In a robot's swing drive, a motor pinion turns this gear, which sits on the hollow input shaft of a reducer. Heights are from the shaft's flange face, on which the gear stands.

- Pinion: module 3, 27 teeth, 20 degrees, 180 mm from the gear's axis, with teeth from -2 to +28 mm, each cut 0.15 mm thin.
- The shaft has a centring spigot of 99.93 mm, 7 mm high, and six M8 threads, 16 mm deep, on a 128 mm circle.
- A ball bearing, 100 mm outside and 10 mm wide, stands on the spigot. The gear must hold its outer ring.
- Nothing may stand above 28 mm within the toothed rim.
- Motor torque peaks at 82 N m, both ways; top speed is 3,000 rpm. Tooth play at most 0.4 mm.
- It runs in grease and must last the robot's life.
- 400 gears a year.

A centre distance of 180 mm at module 3 needs 120 teeth in all, so this gear has 93. It is 26 mm wide and lies wholly within the pinion's teeth. The peak tooth force is 82 / 0.0405 = 2.0 kN, reversing at high speed, so wear decides the material: 16MnCr5, turned, hobbed and case-hardened. Each tooth is cut 0.15 mm thin for play, which makes 0.3 mm with the pinion's.

One bore of 99.97 mm does two jobs. Its lower 7 mm centres the gear on the spigot, and the next 10 mm hold the bearing's outer ring. It is ground after hardening, so both stay true to each other.

Above the bore, a 150 mm recess 9 mm deep takes the heads of six M8 screws, which are 8 mm high. Nothing then stands above the rim. The screws pass 17 mm of gear through 9 mm holes.

CAD program (FreeCAD, mm):

```python
"""Centre gear."""

import math
import FreeCAD as App
import Part
from FreeCAD import Vector

LEAD = 0.6  # lead-in chamfer
TIGHT = 0.03  # comes off a hole that holds a dowel or a bearing's outer ring by itself
CLEAR = {3: 3.4, 4: 4.5, 5: 5.5, 6: 6.6, 8: 9, 10: 11, 12: 13.5, 16: 17.5, 20: 22}


def polar(radius, angle):
    return Vector(radius * math.cos(math.radians(angle)), radius * math.sin(math.radians(angle)), 0)


def ring(diameter, count, start=0):
    return [polar(diameter / 2, start + 360 * k / count) for k in range(count)]


GEAR_BEARING = (80, 100, 10)
MODULE = 3
GEAR_TEETH = 93
BACKLASH = 0.15
GEAR_WIDTH = 26
GEAR_SCREWS = ring(128, 6)
GEAR_SINK = 9
GEAR_RECESS = 150


def spline(points):
    curve = Part.BSplineCurve()
    curve.interpolate(points)
    return curve.toShape()


def gear_outline(teeth):
    """Involute teeth of 20 degrees, one of them centred on +x."""
    pitch = MODULE * teeth / 2
    base, tip, root = pitch * math.cos(math.radians(20)), pitch + MODULE, pitch - 1.25 * MODULE

    def involute(r):
        angle = math.acos(min(base / r, 1))
        return math.tan(angle) - angle

    def half_tooth(r):
        return math.degrees(math.pi / 2 / teeth - BACKLASH / 2 / pitch + involute(pitch) - involute(r))

    radii, edges = [root + (tip - root) * k / 5 for k in range(6)], []
    for k in range(teeth):
        middle, step = 360 * k / teeth, 360 / teeth
        rise = [polar(r, middle - half_tooth(r)) for r in radii]
        fall = [polar(r, middle + half_tooth(r)) for r in reversed(radii)]
        edges += [spline(rise), Part.Arc(rise[-1], polar(tip, middle), fall[0]).toShape(), spline(fall),
                  Part.Arc(fall[-1], polar(root, middle + step / 2), polar(root, middle + step - half_tooth(root))).toShape()]
    return Part.Face(Part.Wire(edges))


def centre_gear_bore():
    """The bearing's seat and the recess above it, with their lead-in chamfers."""
    seat, recess, floor = (GEAR_BEARING[1] - TIGHT) / 2, GEAR_RECESS / 2, GEAR_WIDTH - GEAR_SINK
    outline = [(0, 0), (seat + LEAD, 0), (seat, LEAD), (seat, floor - LEAD), (seat + LEAD, floor),
               (recess, floor), (recess, GEAR_WIDTH - LEAD), (recess + LEAD, GEAR_WIDTH), (0, GEAR_WIDTH), (0, 0)]
    section = Part.Face(Part.makePolygon([Vector(r, 0, z) for r, z in outline]))
    return section.revolve(Vector(0, 0, 0), Vector(0, 0, 1), 360)


gear = gear_outline(GEAR_TEETH).extrude(Vector(0, 0, GEAR_WIDTH))
gear = gear.cut(centre_gear_bore())
gear = gear.cut([Part.makeCylinder(CLEAR[8] / 2, GEAR_WIDTH, p) for p in GEAR_SCREWS])

result = gear
Part.show(result)
```
